- Removable hinge pin for forks on a large drone: leg struts, line sheaves and the load hook. Fitted and removed by hand in the forest.
- Forks: 26 mm across both ears, 8 mm holes, countersunk to 9.6 mm where the pin enters. The slot is about 12.2 mm wide.
- What it holds: eyes 10 to 12 mm thick.
- Kept in by a DIN 6799 size 7 clip, 0.9 mm thick, outside the far ear.
- Worst place is the hook: 2 kN in work, 3.2 kN when the winch's overload cut acts, and 5.9 kN for a moment if the line snags.
- Wet all year, often muddy.
- 300 a year.

Fork and clip settle most of this pin. I turn it from 303, which cuts cleanly and doesn't rust in place. The shank is 7.96 mm, so it slides in by hand. A 12 mm head, 3 mm thick, spans the countersink, and a 0.8 mm chamfer leads the tip in. The clip's groove starts 0.2 mm beyond the 26 mm grip, is 0.95 mm wide and 7 mm across, and leaves 3 mm of pin behind it.

At 5.9 kN the two shear planes see 5,900/(2 × 49.8) = 59 MPa, so the pin won't shear. Bending is the limit. With a 10 mm eye it is about 140 MPa at 2 kN, near yield at 3.2 kN, and 420 MPa in a full snag. There the pin bends and must be replaced, so the hook's pin is checked after every snag.

The part in build123d (millimetres):

```python
"""Fork pin."""

from build123d import *

LEAD_IN = 0.5
PIN_D, PIN_PLAY, PIN_HEAD, CLIP_GROOVE, CLIP_T = 8, 0.04, (12, 3), 7, 0.9           # groove for DIN 6799 7
FORK_W = 26


def half_section(points):
    """The (r, z) outline of a turned piece."""
    with BuildSketch(Plane.XZ) as section:
        with BuildLine():
            Polyline(*points, close=True)
        make_face()
    return section.sketch


def ring_outline(outer, inner, low, high, edge=0):
    a, b = inner / 2, outer / 2
    if not edge:
        return [(a, low), (b, low), (b, high), (a, high)]
    return [(a + edge, low), (b - edge, low), (b, low + edge), (b, high - edge), (b - edge, high), (a + edge, high), (a, high - edge), (a, low + edge)]


def pin_outline(grip):
    """A clevis pin about the middle of its grip, head on +z."""
    r, tip = (PIN_D - PIN_PLAY) / 2, -grip / 2 - 4.2
    return [(r - 0.8, tip), (r, tip + 0.8), (r, grip / 2), (PIN_HEAD[0] / 2, grip / 2), (PIN_HEAD[0] / 2, grip / 2 + PIN_HEAD[1] - LEAD_IN),
            (PIN_HEAD[0] / 2 - LEAD_IN, grip / 2 + PIN_HEAD[1])]


def clip_groove(grip):
    return -grip / 2 - 0.2 - CLIP_T - 0.05, -grip / 2 - 0.2


grip = FORK_W

outline = pin_outline(grip)
with BuildPart() as pin:
    revolve(half_section([(0, outline[0][1]), *outline, (0, outline[-1][1])]), Axis.Z)
    revolve(half_section(ring_outline(PIN_D + 2, CLIP_GROOVE, *clip_groove(grip))), Axis.Z, mode=Mode.SUBTRACT)

result = pin.part
```
